- Keeps water jets and dirt out of a signal socket until the cable is plugged in. Fitted and removed by hand.
- Datum: the foot of the socket's sealing rim.
- Rim: 16 x 19 mm outside at the foot, corner radius 1.2, 3.1 mm high, 1° draft, wall 1.1 mm. Everything inside it must stay dry, screws included.
- A contact shroud, 10 x 8.2 mm, stands in the middle and rises 3.4 mm above the rim.
- One side of the socket is near the housing's edge: keep within 9.4 mm of the middle across the 16 mm width.
- Two sockets a motor take it, so 20,000 a year.

Since the whole tray must stay dry, the cap seals round the outside of the rim. It is a single TPE moulding, soft enough to stretch on.

The skirt's mouth measures 15.6 x 18.6 mm. Where it sits, 1.2 mm above the rim's foot, the rim is 0.4 mm larger each way, and both have 1° of draft, so the grip is even. After 1.9 mm an inner ledge lands on the rim's top and stops the cap; the open strip below the mouth gives a fingernail a hold.

Above the ledge a hollow dome clears the shroud, with 1.7 mm left under the roof. Its room is 11.9 x 16.4 mm at the ledge, narrower than the rim, which is what forms the ledge. Dome and roof are 1 mm thick. The skirt is 18 mm wide, 9 mm from the middle, so it stays inside the housing's edge.

The part in OpenSCAD (millimetres):

```openscad
// Signal cap. z = 0 is the skirt's mouth, which sits 1.2 above the foot of the socket's rim; the dome is up.

$fn = 96;
eps = 0.01;

MOULD_DRAFT = 1;
SIGNAL_STEP = [16, 19];
SIGNAL_STEP_H = 3.1;
SIGNAL_CAP = [18, 21, 2.9];
SIGNAL_DOME = [14, 18.5, 8];
CAP_GRIP = 0.4;

SIGNAL_ROOF = 1;
SIGNAL_CAP_Z = SIGNAL_STEP_H + SIGNAL_ROOF - SIGNAL_CAP[2];

function less(size, wall) = [size[0] - 2 * wall, size[1] - 2 * wall];

function arc(centre, r, from, to, steps = 24) =
    [for (i = [0 : steps])
        let (a = from + (to - from) * i / steps)
        centre + r * [cos(a), sin(a)]];

// How far a fillet's centre lies from the corner between a level face and a drafted wall.
function setback(r, draft) = r * (1 - sin(draft)) / cos(draft);

grip = less(SIGNAL_STEP, CAP_GRIP / 2 + SIGNAL_CAP_Z * tan(MOULD_DRAFT));

module corners(size, r) {
    for (x = [-1, 1], y = [-1, 1])
        translate([x * (size[0] / 2 - r), y * (size[1] / 2 - r), 0])
            children();
}

// A rounded block, its walls leaning in by the draft and its top edge filleted.
module drafted(size, r, h, draft, edge) {
    top_r = r - h * tan(draft);
    hull()
        corners(size, r)
            rotate_extrude()
                polygon(concat(
                    [[0, 0], [r, 0]],
                    arc([top_r - setback(edge, draft), h - edge], edge, draft, 90),
                    [[0, h]]
                ));
}

// A drafted room, open at z = 0.
module room(size, r, h, draft) {
    hull()
        corners(size, r)
            translate([0, 0, -eps])
                cylinder(h = h + eps, r1 = r + eps * tan(draft), r2 = r - h * tan(draft));
}

// The hollow fillet around the foot of a drafted block.
module foot_blend(size, r, draft, blend) {
    curve = arc([r + setback(blend, draft), blend], blend, 180 + draft, 270);
    profile = concat(
        [[0, -eps], [0, curve[0][1]]],
        curve,
        [[curve[len(curve) - 1][0], -eps]]
    );
    straight = less(size, r);

    corners(size, r)
        rotate_extrude()
            polygon(profile);
    for (side = [0 : 3])
        rotate(90 * side)
            translate([straight[side % 2] / 2, 0, 0])
                rotate([90, 0, 0])
                    linear_extrude(height = straight[(side + 1) % 2], center = true)
                        polygon(profile);
}

// A skirt with a dome on it; the rooms are width, length and corner radius.
module dust_cap(skirt, dome, skirt_room, dome_room, roof, blend) {
    difference() {
        union() {
            drafted(skirt, 1.4, skirt[2], 2, 0.5);
            translate([0, 0, skirt[2]]) {
                drafted(dome, 1.5, dome[2] - skirt[2], MOULD_DRAFT, 0.8);
                foot_blend(dome, 1.5, MOULD_DRAFT, blend);
            }
        }
        room(skirt_room, skirt_room[2], skirt[2] - roof, MOULD_DRAFT);
        room(dome_room, dome_room[2], dome[2] - roof, MOULD_DRAFT);
    }
}

dust_cap(
    SIGNAL_CAP,
    SIGNAL_DOME,
    concat(grip, [1.2 - CAP_GRIP / 2]),
    concat(less(SIGNAL_DOME, SIGNAL_ROOF), [0.7]),
    SIGNAL_ROOF,
    0.5
);
```
